Four bearings in each vacuum booster need their outer rings held against a shoulder; design the piece that does it, 800 a year.

Take the bearing's outer face as datum. The ring is 100 outside and 86 inside at its face, in a bore of 100 that opens to 102 at the mouth. The surrounding housing face stands 1.7 higher. It is a flat boss, 144 across, with four M8 threads on a 122 circle.

Through the middle pass shaft parts of up to 75 diameter, turning at 2,930 rpm. Gears and flanges turn above the boss from 16.3 beyond the datum, and screw heads (5.3 high) must stay below them. Splashed oil has to reach the bearing. Axial load from the helical timing gears is about 0.1 kN. The outside air, at 1 bar on the drive shaft's 55 mm seal diameter against the vacuum inside, adds 0.24 kN, which pushes that shaft's ball bearing away from its shoulder.

The clamp must bear on the bearing, not on the housing. A nose 2 high reaches into a recess 1.7 deep, so 0.3 is open under the flange before tightening, and the four M8 screws press on the ring.

The nose is 99.7 across to enter the 100 bore freely. The bore of 90 leaves a bearing land 4.85 wide, clears the 75 mm shaft parts by 7.5, and leaves the bearing open to splashed oil.

Total thickness is 9. With 5.3 mm heads it reaches 14.3, which leaves 2 below the turning parts. The outside of 140 stays within the 144 boss.

With only 0.34 kN to hold, the screws' own pull is the greater load. At the usual 25 Nm they would pull with about 16 kN each and bend the flange down onto the boss. Tightened to 6 Nm, with thread lock, they press on the ring with 15 kN in all and the rim dips by about 0.2 of its 0.3; for that, mild steel S235 is enough. The ring is turned from tube, which wastes little in the middle, then parted off and drilled with four 9 mm holes.

CAD program (build123d, mm):

```python
"""Bearing retainer."""

from math import cos, radians, sin
from build123d import *

CHAMBER_D = 90
BEARING_D = 100
RETAINER_D, RETAINER_T, RETAINER_NOSE, RETAINER_CIRCLE = 140, 9, 2, 122
RETAINER = [(BEARING_D - 0.3, 0), (BEARING_D - 0.3, RETAINER_NOSE), (RETAINER_D, RETAINER_NOSE), (RETAINER_D, RETAINER_T)]


def polar(r, angle, about=(0, 0)):
    return about[0] + r * cos(radians(angle)), about[1] + r * sin(radians(angle))


def circle_of(d, count, start=0):
    return [polar(d / 2, start + k * 360 / count) for k in range(count)]


RETAINER_SCREWS = circle_of(RETAINER_CIRCLE, 4, 45)


def turned(profile):
    """A solid of revolution about z, from (diameter, z) corners."""
    with BuildPart(mode=Mode.PRIVATE) as p:
        with BuildSketch(Plane.XZ):
            Polygon(*[(d / 2, z) for d, z in profile], align=None)
        revolve(axis=Axis.Z)
    return p.part


with BuildPart() as p:
    add(turned([(CHAMBER_D, 0), *RETAINER, (CHAMBER_D, RETAINER_T)]))
    with Locations(*RETAINER_SCREWS):
        Hole(4.5)

result = p.part
```
